- Closes the loading opening of a thermal cycler and travels 57 mm forward with its drawer.
- Datum, drawer shut: x centre line, y backwards, z from the bench, mm.
- Opening: z 45.3 to 118.3, 126.6 wide at the top, 128.9 at the bottom. The face continues the housing's front: it leans back 8.5°, passes y −47.7 at the top and −58.6 at the bottom, and its middle bows 3.7 ahead of x ±63.
- Drawer plate: underside z 94, top z 102, 116 wide, front edge y −47 at the middle and bowed like the face, M3 threads at (±20, −43), reached from below.
- Heat sink behind: fin ends at y −38, x ±35, z 48.4 to 82.4. Cooling air rises behind the front and enters there freely.
- Users push anywhere on it. The drawer yields at 13 N, but not once it is fully shut.
- Wiped with 70% ethanol.
- 1,500 a year.

The front has to look like part of the housing, stay clear of it while moving, and take a push at any point. It is a painted PC-ABS moulding with a 2.5 mm panel that follows the housing's lean and bow and leaves about 0.8 mm all round. A rib standing 3 mm behind the panel runs round near its edge and stiffens it.

Two tongues, 30 mm wide and 1.3 mm thick, reach under the drawer plate and take its screws from below, so no fastener shows.

The tongues lie near z 93. A push at the lower edge acts 47 mm below them and would bend them. Two struts at z 54 therefore run back to within 0.1 mm of the fins and lead the push into the heat sink. They are 13 mm wide, so each meets three fins, but only 1.2 mm thick: together they cover 31 mm² of about 2,400 mm² of air entry.

A push at the top edge acts 24 mm above the tongues. It tips the panel back until it rests on the drawer plate's front edge, 0.5 mm behind it at z 102, and that limits how far the tongues bend. At 1.3 mm they give sooner than they would at 2 mm, but the same bend strains them less.

The panel's top edge is bevelled.

Whatever joins the 2.5 mm panel from behind is kept thin, as the face would otherwise show sink marks, even under paint; about 60% of the panel, 1.5 mm, is the usual limit. Tongues of 2 mm would, with their draft, be 2.2 mm thick where they join it, and a rib and struts drawn from 1.4 mm up to 1.8 and 1.7. The tongues therefore start at 1.3 mm, the struts at 1.2 and the rib at 1.1, and all three stay just under 1.5 mm at the panel.

The model, in CadQuery:

```python
"""Drawer front."""

import math
import cadquery as cq


def tan(degrees):
    return math.tan(math.radians(degrees))


SIDES = (-1, 1)
M3_CLEAR = 3.4
DRAFT = 0.6
WALL = 2.5
BROW_X = 63
BROW_Y = -36
BROW_Z = 172
LEAN, BOW, BOW_AXIS_Y = 8.5, 3.7, 495  # the front leans back and is bowed
MOUTH_Z, MOUTH_H, MOUTH_W, MOUTH_LOW_W, SEAM = 45, 73.5, 127, 129.5, 0.9
STRUT_X, STRUT_Z, STRUT_W = 30, 54, 13
BLOCK_Y = -5
PLATE_Z = 92
RELIEF = 2
SINK_L = 66
FRONT_SCREWS = [(s * 20, -38) for s in SIDES]


def front_y(z, x=0):
    """Where the bowed front lies at that height and width."""
    return BROW_Y - (BROW_Z - z) * tan(LEAN) - BOW * (1 - (x / BROW_X) ** 2)


def mouth_outline(less=0.0):
    low, high = MOUTH_Z + less, MOUTH_Z + MOUTH_H - less
    return [(less - MOUTH_LOW_W / 2, low), (MOUTH_LOW_W / 2 - less, low), (MOUTH_W / 2 - less, high), (less - MOUTH_W / 2, high)]


def mouth_plug(y, less, draft, length=25):
    """The mouth's outline drawn forward from y; a positive draft narrows it."""
    return (
        cq.Workplane("XZ", origin=(0, y, 0))
        .polyline(mouth_outline(less)).close()
        .workplane(offset=length)
        .polyline(mouth_outline(less + length * tan(draft))).close()
        .loft()
    )


def drafted_bar(x, y, z, width, height, length, draft=0.5):
    """A flat bar that runs forward from y and widens by the draft."""
    grow = 2 * length * tan(draft)
    return (
        cq.Workplane("XZ", origin=(x, y, z))
        .rect(width, height)
        .workplane(offset=length)
        .rect(width + grow, height + grow)
        .loft()
    )


def bowed(profile):
    """A side profile swung about the upright axis of the front's bow."""
    return (
        cq.Workplane("YZ")
        .polyline(profile).close()
        .revolve(26, (BOW_AXIS_Y, 0), (BOW_AXIS_Y, 1))
        .rotate((0, BOW_AXIS_Y, 0), (0, BOW_AXIS_Y, 1), -13)
    )


def behind_front(depth):
    """All that lies more than depth behind the bowed front."""
    return bowed([(front_y(0) + depth, 0), (20, 0), (20, 160), (front_y(160) + depth, 160)])


def drawer_front_moulding():
    top, chamfer_h, rim = MOUTH_Z + MOUTH_H - SEAM, 2.5, 4
    tongue, strut, rib = 1.3, 1.2, 1.1  # with their draft, at most 60% of the panel where they join it
    front = (
        mouth_plug(-38, rim, -DRAFT)
        .cut(mouth_plug(-38, rim + rib, DRAFT))
        .cut(behind_front(WALL + 3))
    )
    for x, _ in FRONT_SCREWS:  # tongues under the drawer plate
        front = front.union(drafted_bar(x, BLOCK_Y - SINK_L / 2 - 1, PLATE_Z + RELIEF - 0.07 - tongue / 2, 30, tongue, 13))
    for s in SIDES:  # struts lead a push into the ends of the fins
        front = front.union(drafted_bar(s * STRUT_X, BLOCK_Y - SINK_L / 2 - 0.1, STRUT_Z, STRUT_W, strut, 20))
    front = front.intersect(behind_front(1))
    plate = bowed([(front_y(40), 40), (front_y(40) + WALL, 40), (front_y(top + 1) + WALL, top + 1),
                   (front_y(top + 1) + WALL - 0.2, top + 1), (front_y(top - chamfer_h), top - chamfer_h)])
    return front.union(plate.intersect(mouth_plug(-40, SEAM, DRAFT)))


result = (
    drawer_front_moulding()
    .copyWorkplane(cq.Workplane("XY", origin=(0, BLOCK_Y, PLATE_Z + RELIEF)))
    .pushPoints(FRONT_SCREWS)
    .hole(M3_CLEAR, 3)
)
```
